The base carries the whole vacuum pump. Heights are from the feet. Four M8 feet lie on a 116 circle. A lubricant cup, 38 across, bolts on from below at 8. A bearing support, 34 across, ends at 34, clamped by an M36 x 1 nut. The motor core, 40 across, spans 50 to 64. The case, 160 outside, slides on at 136 diameter, seats at 64 and must seal with a 3 mm cord. A 120 mm disc spins clockwise, seen from above, at 60,000 rpm, its underside at 72.4; your face beneath it is the last compression stage, pumping inward. A split plate, 132.7 outside, rests at 74.5; a ring, 133 inside, closes round it down to 73.5. Two M24 x 1 ports open on flats 146 apart, 14.5 off centre: one at 40.5 lets gas in at the disc's rim, the exhaust at 42 takes it from the centre. Four M5 screws on a 149 circle hold the case from below. Against the underside, at 41, go a drive housing on four M4 screws, 34 by 114 apart, and the motor leads' sealed feedthrough, 10.8 across and 39.5 from the axis, on two M4 screws 24 apart. A G1/8 port at 45.5 lets purge gas in to the motor. Inside is rough vacuum; 2,000 a year.

One piece has to hold the bearing true to the case, so I turn and mill it from a single 6061-T6 billet, with the bearing seat and the 136 spigot kept true to each other.

The top face stands at 72, which leaves 0.4 mm under the disc. Ten spiral grooves, 6 wide and 1 deep, lead the gas inward to a channel 6 mm deep round the motor. A 12 mm hole downward and a 10 mm drilling from the side take it to the exhaust port. The other port reaches the disc's rim through a 10 mm hole, 58 mm from the axis.

The body's underside is at 41, but an M24 hole centred at 40.5 reaches down to 28.5. I therefore grow a block downward on each port's flat and merge it with a foot.

The spigot's groove is 2.3 deep, which squeezes the 3 mm cord by 23%. A rim at 74.5 carries the plate and centres the ring.

CAD program (CadQuery, mm):

```python
"""Base."""

from math import asin, cos, degrees, radians, sin
import cadquery as cq

BODY_R = 80
FLAT = 73
BASE_Z = 41
SEAM_Z = 64
BORE_R = 68  # the case's bore; the spigot is turned 0.03 smaller in radius
CORNER_R, CORNER_POCKET, CORNER_SEAT_Z = 74.5, 11, 48
PORT_THREAD, PORT_SEAL_D, PORT_SEAL_L, PORT_LEAD_IN_D, PORT_DEPTH = 24, 24.6, 3, 25.6, 16
PORT_Y, BOOSTER_Z, BACKING_Z = 14.5, 40.5, 42
PURGE_ANGLE, PURGE_Z, PURGE_R, PURGE_LUG_Z = 240, 45.5, 79, 35
G18 = 9.73
G18_L = 7
PLUG_R = 9
FOOT_R, FOOT_CIRCLE = 8, 58  # four feet tapped M8
LEG_Z, LEG_X, LEG_Y, LUG_Z, LUG_Y = 5, 49, (-4.5, 18), 23, 30.5
SIDE_HOLES = [(-90, 0, 51, 4), (0, 29, 54.5, 5), (0, 2.5, 23, 5)]  # earth point and accessories: flat, across, height, thread
BOSS_R, BOSS_Z, CAP_SCREW_R = 29, 8, 24
SPIGOT_Z, SPIGOT_SEAL_Z, CHANNEL_R, CHANNEL_Z = 72, 68, 34, 66
BOOSTER_DROP, BACKING_DROP, BACKING_WAY_Z, BACKING_WAY_D = (56.5, PORT_Y), (-26, PORT_Y), 48, 10
BACKING_WAY_L = FLAT + BACKING_DROP[0]
PURGE_D, PURGE_DEPTH = 6, 62  # into the motor's room
FEED_R = 39.5
FEED_ANGLE = 45
FEED_D = 11
FEED_DEPTH = 21
FEED_PITCH = 24
TRENCH_W, TRENCH_Y, TRENCH_Z = 6, (-5, 24.5), 55  # opens into the feedthrough's bore, and stows the motor leads' slack
LEAD_CLIP_Y = 10
LEAD_CLIP_REACH = 6.5
M3_DEPTH = 7
DISC_T = 1.5
DISC_GAP = 0.4
DISCS = 3
DISC_LIFT = 0.2  # more room above each disc: the preload lifts the rotor on its support, and the lowest disc dishes upward at speed
PLATE_T = 6
SPIRALS, SPIRAL_OFFSET, SPIRAL_R, SPIRAL_W, SPIRAL_DEPTH, SPIRAL_END_R = 10, 21, 46.5, 6, 1, 59
DRAG_SPACER = DISC_T + 2 * DISC_GAP + DISC_LIFT
DRAG_PITCH = PLATE_T + DRAG_SPACER
PLATE_Z = [SPIGOT_Z + DRAG_SPACER + i * DRAG_PITCH for i in range(DISCS - 1)]
RING_BORE_R = 63.5
SKIRT_R, PILOT_H = 66.5, 1.2  # the ring's skirt closes round the split plate, and nests on the rim beneath it
PILOT_R = SKIRT_R - 0.05
MOTOR_Z = 50
MOTOR_R = 20
SHAFT_WAY_R = 6
SUPPORT_R = 17
SUPPORT_Z = 26
SUPPORT_H = 8
RETAINER_THREAD = 36
RETAINER_H = 6
CUP_R = 19
COLUMNS = [(x, y) for x in (-17, 17) for y in (-57, 57)]


def revolved(*points):
    """A closed (radius, height) outline, revolved about Z."""
    return cq.Workplane("XZ").polyline(points).close().revolve(360, (0, 0, 0), (0, 1, 0))


def band(r0, r1, z0, z1):
    return revolved((r0, z0), (r1, z0), (r1, z1), (r0, z1))


def polar(r, angle):
    return r * cos(radians(angle)), r * sin(radians(angle))


def facing(angle, r, z, across=0):
    """A plane on the side of the pump, with its Z pointing outward and its Y up."""
    c, s = polar(1, angle)
    return cq.Plane(origin=(r * c - across * s, r * s + across * c, z), xDir=(-s, c, 0), normal=(c, s, 0))


BOOSTER = facing(0, FLAT, BOOSTER_Z, PORT_Y)
BACKING = facing(180, FLAT, BACKING_Z, -PORT_Y)
BACKING_WAY = facing(180, FLAT, BACKING_WAY_Z, -PORT_Y)
PURGE = facing(PURGE_ANGLE, PURGE_R, PURGE_Z)
FEET = [polar(FOOT_CIRCLE, 90 * i) for i in range(4)]
FEED_AT = polar(FEED_R, FEED_ANGLE)
FEED_SCREWS = [facing(FEED_ANGLE, FEED_R, 0, side * FEED_PITCH / 2).origin.toTuple()[:2] for side in (-1, 1)]
DROPS = [(BOOSTER_DROP, 10, BOOSTER_Z + 4), (BACKING_DROP, 12, BACKING_WAY_Z)]  # place, diameter, floor
TRENCH_X = FEED_AT[0]
LEAD_CLIP_AT = (TRENCH_X - LEAD_CLIP_REACH, LEAD_CLIP_Y)
CAP_SCREWS = [polar(CAP_SCREW_R, 45 + 90 * i) for i in range(4)]


def outline(r, flat, height):
    """The pump's section: a circle with four flats."""
    return (
        cq.Workplane().circle(r).extrude(height)
        .intersect(cq.Workplane().rect(2 * flat, 2 * flat).extrude(height))
    )


SEAL_GROOVE = (2.3, 4.15)
BASE_TOP = [(BODY_R, SEAM_Z), (BORE_R - 0.03, SEAM_Z), (BORE_R - 0.03, PLATE_Z[0] - PILOT_H), (PILOT_R, PLATE_Z[0] - PILOT_H), (PILOT_R, PLATE_Z[0])]
MOTOR_ROOM = [(RING_BORE_R, PLATE_Z[0]), (RING_BORE_R, SPIGOT_Z), (CHANNEL_R, SPIGOT_Z), (CHANNEL_R, CHANNEL_Z), (MOTOR_R, CHANNEL_Z), (MOTOR_R, MOTOR_Z),
              (MOTOR_R - 1.5, MOTOR_Z), (MOTOR_R - 1.5, BASE_Z), (SHAFT_WAY_R, BASE_Z)]
BEARING_ROOM = [(CUP_R + 0.5, BOSS_Z), (CUP_R, BOSS_Z + 1.5), (CUP_R, SUPPORT_Z - RETAINER_H), (RETAINER_THREAD / 2, SUPPORT_Z - RETAINER_H),
                (RETAINER_THREAD / 2, SUPPORT_Z + 2), (SUPPORT_R + 0.45, SUPPORT_Z + 2), (SUPPORT_R, SUPPORT_Z + 3),
                (SUPPORT_R, SUPPORT_Z + SUPPORT_H), (SHAFT_WAY_R, SUPPORT_Z + SUPPORT_H)]


def spiral_angle(r):
    """How far round its own centre a spiral arc has run where it crosses the radius r."""
    return 90 + degrees(asin((SPIRAL_OFFSET**2 + SPIRAL_R**2 - r**2) / (2 * SPIRAL_OFFSET * SPIRAL_R)))


def base_legs(y1, z):
    """The two port blocks under the base, as far as y1; each takes in a foot."""
    return (
        cq.Workplane(origin=(0, 0, z))
        .polyline([(LEG_X, -FOOT_R - 0.5), (FOOT_CIRCLE + 4, -FOOT_R - 0.5), (FLAT, LEG_Y[0]), (FLAT, y1), (LEG_X, y1)])
        .close()
        .extrude(BASE_Z - z)
        .mirror("YZ", union=True)
    )


purge_lug = (
    cq.Workplane(origin=(0, 0, PURGE_LUG_Z))
    .polarArray(BODY_R - 3, PURGE_ANGLE, 360, 1)
    .rect(18, 2 * PLUG_R)
    .extrude(BASE_Z - PURGE_LUG_Z)
)

base = (
    revolved((0, BOSS_Z), (BOSS_R, BOSS_Z), (BOSS_R, BASE_Z), (BODY_R, BASE_Z), *BASE_TOP, (0, PLATE_Z[0]))
    .union(base_legs(LEG_Y[1], LEG_Z))
    .union(base_legs(LUG_Y, LUG_Z))
    .union(purge_lug)
    .union(cq.Workplane().pushPoints(FEET).circle(FOOT_R).extrude(BASE_Z))
    .intersect(outline(BODY_R, FLAT, PLATE_Z[0]))
    .cut(revolved((0, PLATE_Z[0]), *MOTOR_ROOM, *BEARING_ROOM[::-1], (0, BOSS_Z)))
    .cut(band(BORE_R - SEAL_GROOVE[0], BORE_R, SPIGOT_SEAL_Z - SEAL_GROOVE[1] / 2, SPIGOT_SEAL_Z + SEAL_GROOVE[1] / 2))
)

# the last drag stage
start, end = spiral_angle(SPIRAL_END_R), spiral_angle(CHANNEL_R - SPIRAL_W / 2)
middle = (start + end) / 2
inner, outer = SPIRAL_R - SPIRAL_W / 2, SPIRAL_R + SPIRAL_W / 2
spiral = (
    cq.Workplane(origin=(SPIRAL_OFFSET, 0, SPIGOT_Z))
    .moveTo(*polar(outer, -end))
    .threePointArc(polar(outer, -middle), polar(outer, -start))
    .tangentArcPoint(polar(inner, -start), relative=False)
    .threePointArc(polar(inner, -middle), polar(inner, -end))
    .tangentArcPoint(polar(outer, -end), relative=False)
    .close()
    .extrude(-SPIRAL_DEPTH)
)
for i in range(SPIRALS):
    base = base.cut(spiral.rotate((0, 0, 0), (0, 0, 1), i * 360 / SPIRALS))

corners = cq.Workplane(origin=(0, 0, BASE_Z))
base = base.cut(corners.polarArray(CORNER_R, 45, 360, 4).circle(2.75).extrude(SEAM_Z - BASE_Z))
base = base.cut(
    corners.polarArray(CORNER_R + 5, 45, 360, 4).slot2D(10 + CORNER_POCKET, CORNER_POCKET).extrude(CORNER_SEAT_Z - BASE_Z)
)

for places, z, d, depth in ((FEET, 0, 8, 16), (CAP_SCREWS, BOSS_Z, 4, 11), (COLUMNS + FEED_SCREWS, BASE_Z, 4, 12), ([FEED_AT], BASE_Z, FEED_D, FEED_DEPTH)):
    base = base.cut(cq.Workplane(origin=(0, 0, z)).pushPoints(places).circle(d / 2).extrude(depth))
for at, d, z in DROPS:
    base = base.cut(cq.Workplane(origin=(*at, z)).circle(d / 2).extrude(SPIGOT_Z - z))

base = base.cut(
    cq.Workplane(origin=(TRENCH_X, sum(TRENCH_Y) / 2, TRENCH_Z))
    .slot2D(TRENCH_Y[1] - TRENCH_Y[0] + TRENCH_W, TRENCH_W, 90)
    .extrude(SPIGOT_Z - TRENCH_Z)
)
base = base.cut(cq.Workplane(origin=(*LEAD_CLIP_AT, CHANNEL_Z)).circle(1.5).extrude(-M3_DEPTH))

for port in (BOOSTER, BACKING):
    base = (
        base.copyWorkplane(cq.Workplane(port))
        .hole(PORT_THREAD, PORT_DEPTH)
        .copyWorkplane(cq.Workplane(port))
        .cskHole(PORT_SEAL_D, PORT_LEAD_IN_D, 90, PORT_SEAL_L)
    )

base = base.copyWorkplane(cq.Workplane(BACKING_WAY)).hole(BACKING_WAY_D, BACKING_WAY_L)
drill_tip = cq.Solid.makeCone(
    BACKING_WAY_D / 2, 0, 0.3 * BACKING_WAY_D, cq.Vector(*BACKING_DROP, BACKING_WAY_Z), cq.Vector(1, 0, 0)
)
base = base.cut(cq.Workplane(obj=drill_tip))

base = base.cut(cq.Workplane(PURGE).circle(PLUG_R + 0.5).extrude(3))
base = base.copyWorkplane(cq.Workplane(PURGE)).cboreHole(PURGE_D, G18, G18_L + 2.5, PURGE_DEPTH)

for flat, across, z, d in SIDE_HOLES:
    base = base.copyWorkplane(cq.Workplane(facing(flat, FLAT, z, across))).hole(d, 2 * d)

result = base
```
